The oars of this toy boat do the rowing and also move the figure that seems to pull them. Measure along the oar from its pivot.
- Pivot: a level pin 3 mm across, in a fork 4.7 mm wide; the pivot stands about 20 mm above the water.
- Inboard, the handle slides through two eyes with 4.2 mm holes: the figure's hand, 17.8 to 21 mm in, and the driving link, 22 to 26 mm in. The hand's outer face comes to about 15.7 mm. The oar is threaded through both from outside.
- It tips 22° down for the pull and 3° up for the return. The blade must bite, then clear the water.
- Tip no more than 115 mm out.
- With the blade held in mid-stroke, the link pushes 5.8 N sideways on the handle at 23.9 mm.
- Fresh water, sunlight, rough hands. 100,000 a year.

Everything lies in one plane, so the oar is one ABS moulding parted through its blade, with the pivot hole square to it.

It reaches 99 mm. The blade is 51 mm long, 22 mm wide and 1.6 mm thick, and stands upright in the water. Tipped 22°, its middle is about 8 mm under; tipped 3° up, its lower edge clears the surface by about 13 mm.

The handle is 30 mm long, so it stays in the link's eye when that is 26 mm away. It's 3 mm thick with no knob, since it must pass both eyes. It keeps that size to 14 mm from the pivot, clear of the hand, then thickens to 4.2 mm. At that point 5.8 N gives 5.8 × 9.9/2.65 = 22 MPa, the highest in the oar.

A hub 6 mm across and 4.4 mm wide makes up for the 3.2 mm hole. Outboard the shaft tapers and runs on into the blade as a spine.

The model, in CadQuery:

```python
"""Oar."""

import cadquery as cq

PLAY = 0.2  # running fit, on the diameter
LEAD = 0.3  # lead-in chamfer
HANDLE_D, HANDLE_L, HANDLE_TAPER, LOOM_D, LOOM_TIP_D, HUB_D, HUB_W = 3, 30, 14, 4.4, 3.6, 6, 4.4
OAR_REACH, BLADE_L, BLADE_W, BLADE_TIP_W, BLADE_T, SPINE_L = 99, 51, 22, 13, 1.6, 18
OAR_PIN_D = 3


def lathe(profile):
    """A round feature from its profile of (diameter, height) pairs along X."""
    points = [(profile[0][1], 0), *[(h, d / 2) for d, h in profile], (profile[-1][1], 0)]
    return cq.Workplane("XZ").polyline(points).close().revolve(360, (0, 0), (1, 0))


def make_oar():
    """Along X from its pivot; the blade lies in XY."""
    root = OAR_REACH - BLADE_L
    loom = lathe([(HANDLE_D - 1.4, -HANDLE_L), (HANDLE_D, 0.8 - HANDLE_L), (HANDLE_D, -HANDLE_TAPER), (LOOM_D - 0.2, -4), (LOOM_D - 0.2, 4), (LOOM_D, 6),
                  (LOOM_TIP_D, root + 3), (BLADE_T - 0.4, root + SPINE_L)])
    hub = cq.Workplane("XY").cylinder(HUB_W, HUB_D / 2)
    blade = (
        cq.Workplane("XY")
        .workplane(offset=-BLADE_T / 2)
        .moveTo(root, 1)
        .spline(
            [(root + 0.2 * BLADE_L, 0.35 * BLADE_W), (root + 0.55 * BLADE_L, BLADE_W / 2), (OAR_REACH - 1, BLADE_TIP_W / 2)],
            includeCurrent=True,
        )
        .threePointArc((OAR_REACH, 0), (OAR_REACH - 1, -BLADE_TIP_W / 2))
        .spline(
            [(root + 0.55 * BLADE_L, -BLADE_W / 2), (root + 0.2 * BLADE_L, -0.35 * BLADE_W), (root, -1)],
            includeCurrent=True,
        )
        .close()
        .extrude(BLADE_T)
        .edges("|Z")
        .edges(">X")
        .fillet(3)
    )
    return (
        loom.union(hub)
        .union(blade)
        .faces(">Z")
        .workplane(origin=(0, 0, 0))
        .cskHole(OAR_PIN_D + PLAY, OAR_PIN_D + PLAY + 2 * LEAD, 90)
    )


result = make_oar()
```
